- This part closes the window on top of a robot's forearm and carries the user's air and signal connections.
- Datum: the middle of the window, x along the forearm, y across it.
- Window: 42 x 54 mm, in a flat recess of 61 x 71 mm with 5.5 mm corners, about 2.5 mm deep along the middle of the slightly crowned top. Four M3 threads stand on 50 x 62 mm.
- A valve block hangs below, centred on y = −10.5. It has six outlets, 8 mm across, in two rows at x = ±6, 10 mm apart along y, and two M3 threads at x = ±15.5.
- One signal socket and one air union, both with M12 necks and nuts, go at y = 16, x = +10.5 and −10.5.
- Hoses are pushed in and plugs screwed on by hand. Indoors, IP40, in view.
- 1,500 robots a year, one each.

Everything here mounts through a flat face, so a flat plate is enough. I take mild steel, 2 mm thick: it stays just below the crest of the forearm's top and gives the M12 nuts a firm seat.

The plate is 60 × 70 mm with 5 mm corners, which leaves 0.5 mm all round in the recess. Four holes of 3.4 mm match the threads, and two more carry the valve block, so valves and sockets can be mounted on the plate before it goes on the arm.

For the six outlets I cut two slots, 8.6 mm wide and 28.6 long, instead of six holes. Outlets 10 mm apart would leave webs of only 1.4 mm between such holes. The bar between the slots is 3.4 mm wide. The sockets have holes of 12.3 mm.

Laser cutting makes the outline and all openings in one setting with no tool to pay for. The plate is then tumbled and painted.

CAD program (build123d, mm):

```python
"""User plate."""

import math
from build123d import *

SOCKET_M = 12
USER_PLATE = (60, 70, 2)
USER_HOLES = (50, 62)
VALVES_Y = -10.5
USER_SOCKET_AT = (10.5, 16)
AIR_OUTLET_AT = (-10.5, 16)
OUTLET_X = 6
OUTLET_PITCH = 10
OUTLET_D = 8
VALVE_SCREWS = (-15.5, 15.5)
THREAD = {2: (0.4, 2.4, 3.8, 1.5), 2.5: (0.45, 2.9, 4.5, 2), 3: (0.5, 3.4, 5.5, 2.5), 4: (0.7, 4.5, 7, 3), 5: (0.8, 5.5, 8.5, 4),
          6: (1, 6.6, 10, 5), 8: (1.25, 9, 13, 6)}


def up(z):
    return Pos(0, 0, z)


def corners(centre, span):
    return [centre * Pos(i * span[0] / 2, j * span[1] / 2) for i, j in ((1, 1), (-1, 1), (-1, -1), (1, -1))]


def rod(place, d, z0, z1, draft=0):
    """A cylinder on a place, from z0 to z1; with draft it narrows toward z1."""
    if draft:
        return place * up(z0) * Solid.make_cone(d / 2, d / 2 - (z1 - z0) * math.tan(math.radians(draft)), z1 - z0)
    return place * up(z0) * Solid.make_cylinder(d / 2, z1 - z0)


def remove(*solids):
    add(list(solids), mode=Mode.SUBTRACT)


def holes(places, d):
    remove(*[rod(p, d, -20, 20) for p in places])


with BuildPart() as plate:
    with BuildSketch():
        RectangleRounded(*USER_PLATE[:2], 5)
        with Locations(*[(x, VALVES_Y) for x in (-OUTLET_X, OUTLET_X)]):
            SlotCenterToCenter(2 * OUTLET_PITCH, OUTLET_D + 0.6, rotation=90, mode=Mode.SUBTRACT)
    extrude(amount=USER_PLATE[2])
    holes(corners(Location(), USER_HOLES) + [Pos(x, VALVES_Y) for x in VALVE_SCREWS], THREAD[3][1])
    holes([Pos(*USER_SOCKET_AT), Pos(*AIR_OUTLET_AT)], SOCKET_M + 0.3)

result = plate.part
```
